Three M18 inductive switches tell a glass loader where its crank arm is, and this part holds them parallel to the crank shaft. Measured from the shaft's axis, anticlockwise from horizontal right, they sit on a radius of 230 mm at -11°, 52° and 145°, each adjustable by at least 3° either way. The support is the vertical face of a fixed cross tube, 90 to 150 mm below the axis and 65 mm behind the arm's face. The 60 mm shaft is lowered in from above. A lug on the arm stands out 40 mm toward the tube, and a fixed block begins 281 mm to the right of the axis. The only load is vibration. The yearly need is 120.

All three switches point the same way, so one flat plate against the tube's face can carry them. It is laser cut from 6 mm S235 and welded along a foot that laps the tube by 50 mm. With the lug sweeping 25 mm from the tube, 6 mm of plate leaves 19 mm.

Each switch has a slot 18.5 mm wide, laid along the tangent, with 30 mm of travel. On the 230 mm radius that is 3.7° either way, and a nut on each side of the plate clamps the switch.

A notch 120 mm wide, open at the top, lets the shaft come down past the finished plate. What remains is a wide foot with two arms, one to the 52° slot and one to the 145° slot. The -11° slot lies in the foot itself, which ends at 262 mm, 19 mm short of the fixed block.

The model, in CadQuery:

```python
"""Sensor plate."""

import math
import cadquery as cq

TABLE_UNDER = 370
HINGE_Z = 470
CRANK_AT = (610, 50)
SENSOR_R, SENSOR_ANGLES, SENSOR_SLOT, SENSOR_PLATE_T = 230, (-11, 145, 52), 30, 6  # the crank arm tilts a bank of suction cups: its edge arrives 4 degrees of its own swing before the bank is flat and upright, and when the bank is at 44 degrees on the way down; the slots set all three


def polar(r, degrees, about=(0, 0)):
    return about[0] + r * math.cos(math.radians(degrees)), about[1] + r * math.sin(math.radians(degrees))


def plate(corners, thickness):
    """A flat piece on z = 0; a corner with a third number is rounded to that radius."""
    part = cq.Workplane("XY").polyline([c[:2] for c in corners]).close().extrude(thickness)
    for x, y, radius in (c for c in corners if len(c) == 3):
        part = part.edges("|Z").edges(cq.selectors.NearestToPointSelector((x, y, thickness / 2))).fillet(radius)
    return part


def slotted(part, slots, thickness):
    """The part less its slots (x, y, width, travel, direction)."""
    for x, y, width, travel, way in slots:
        part = part.cut(cq.Workplane("XY").moveTo(x, y).slot2D(travel + width, width, way).extrude(thickness))
    return part


foot = TABLE_UNDER + 10 - HINGE_Z - CRANK_AT[1]
shape = plate([(-140, foot), (262, foot), (262, 0, 10), (185, 0, 20), (185, 220, 10), (100, 220, 10), (60, 60, 30), (60, -60, 30),
               (-60, -60, 30), (-60, 60, 30), (-150, 175, 10), (-228, 175, 10), (-228, 95, 10), (-140, 0, 30)], SENSOR_PLATE_T)

result = slotted(shape, [(*polar(SENSOR_R, a), 18.5, SENSOR_SLOT, a + 90) for a in SENSOR_ANGLES], SENSOR_PLATE_T)
```
